- Carries an air cylinder's force from the piston to the customer's tooling. Datum: the outer tip.
- Tooling and a thin nut screw onto M18 x 1.5, and need the first 35 mm. An 18 mm spanner must hold the rod; when retracted, the cylinder's nose ends 44 mm from the tip.
- It slides at up to 800 mm/s through a 20 mm lined bush and a rubber packing.
- The piston's 20 mm bore, 20.5 mm deep, takes the inner end and seats on it at 192 mm. An O-ring 17 x 1.5 seals inside that bore.
- An M12 screw through the piston reaches 14 mm into the rod.
- Push 3,117 N, pull 2,803 N. Up to 8 kg may hang on the tip, 162 mm ahead of the bush's middle.
- Damp factory air, -20 to 70 °C; 20,000 a year.

The bush sets 20 mm, and that leaves just enough for 18 mm flats behind an M18 thread. I turn the rod from C45 bar, grind it to 19.93 mm and add 20 micrometres of hard chrome, polished, for the packing and against rust.

The flats lie from 35 to 42 mm, so a spanner reaches them even when the rod is retracted. The neck there is 19.5 mm across, so marks from the spanner stay below the sliding surface.

Eight kilograms at 162 mm bends the rod with 12,700 N mm, or 16 MPa at the bush. The thread relief, 15.7 mm across, also sees 16 MPa under full push. Both are low for C45.

The inner end has a 17.6 mm groove for the O-ring, which squeezes it by a fifth in the piston's bore. The M12 thread is 18 mm deep for the screw's 14 mm.

The part in CadQuery (millimetres):

```python
"""Piston rod. z = 0 at the threaded tip; +z runs to the piston."""

import math
import cadquery as cq

STROKE = 100
BODY_L = 94 + STROKE  # across the caps' outer faces
LEAD_IN, EDGE_BREAK = 0.5, 0.3  # chamfers on seats and spigots, and on the mouths of holes
CAP_T = 30.5
SPIGOT_H = 6.2
BARREL_L = BODY_L - 2 * CAP_T
ROD_D = 20
ROD_GROUND_D = ROD_D - 0.07  # f7 once it carries 20 microns of chrome
ROD_OUT = 58  # tip to the front face, retracted
ROD_THREAD_D = 18
ROD_END_L = 35
ROD_TIP = 1.5
ROD_RELIEF_D, ROD_RELIEF_W = 15.7, 3
ROD_FLATS, ROD_NECK_D, ROD_NECK_L, ROD_LEAD_L = 18, 19.5, 7, 1
ROD_GROOVE_D = 17.6
ROD_GROOVE_W = 2
ROD_GROOVE_AT = 3.5
PAD_RISE = 0.8  # the stop pads stand so far above the spigots
PISTON_L = BARREL_L - STROKE - 2 * (SPIGOT_H + PAD_RISE)
ROD_SEAT = 3.5  # the rod ends so far before the piston's face
SCREW_D = 12
SCREW_CORE_D = 10.2
ROD_TAP_L, ROD_DRILL_L = 18, 22


def tan(degrees):
    return math.tan(math.radians(degrees))


SPIGOT_Z = CAP_T + SPIGOT_H
PISTON_X = BODY_L - SPIGOT_Z - PAD_RISE - PISTON_L  # retracted
ROD_L = ROD_OUT + PISTON_X - ROD_SEAT


def drill_point(d, angle=140):
    return d / 2 / tan(angle / 2)


r, thread, neck = ROD_GROUND_D / 2, ROD_THREAD_D / 2, ROD_NECK_D / 2
relief, neck_end, groove = ROD_END_L - ROD_RELIEF_W, ROD_END_L + ROD_NECK_L, ROD_L - ROD_GROOVE_AT
half = cq.Workplane("XZ").polyline([
    (0, 0), (thread - ROD_TIP, 0), (thread, ROD_TIP), (thread, relief), (ROD_RELIEF_D / 2, relief), (ROD_RELIEF_D / 2, ROD_END_L),
    (neck - EDGE_BREAK, ROD_END_L), (neck, ROD_END_L + EDGE_BREAK), (neck, neck_end), (r, neck_end + ROD_LEAD_L),
    (r, groove - ROD_GROOVE_W), (ROD_GROOVE_D / 2, groove - ROD_GROOVE_W), (ROD_GROOVE_D / 2, groove), (r, groove), (r, ROD_L - ROD_LEAD_L), (r - LEAD_IN, ROD_L),
    (SCREW_D / 2 + LEAD_IN, ROD_L), (SCREW_D / 2, ROD_L - LEAD_IN), (SCREW_D / 2, ROD_L - ROD_TAP_L), (SCREW_CORE_D / 2, ROD_L - ROD_TAP_L),
    (SCREW_CORE_D / 2, ROD_L - ROD_DRILL_L), (0, ROD_L - ROD_DRILL_L - drill_point(SCREW_CORE_D)),
]).close()
rod = half.revolve(360, (0, 0, 0), (0, 1, 0))

flats = (
    cq.Workplane("XY", origin=(0, 0, ROD_END_L))
    .rarray(1, ROD_FLATS + ROD_D, 1, 2)
    .rect(ROD_D, ROD_D)
    .extrude(ROD_NECK_L)
)

result = rod.cut(flats)
```
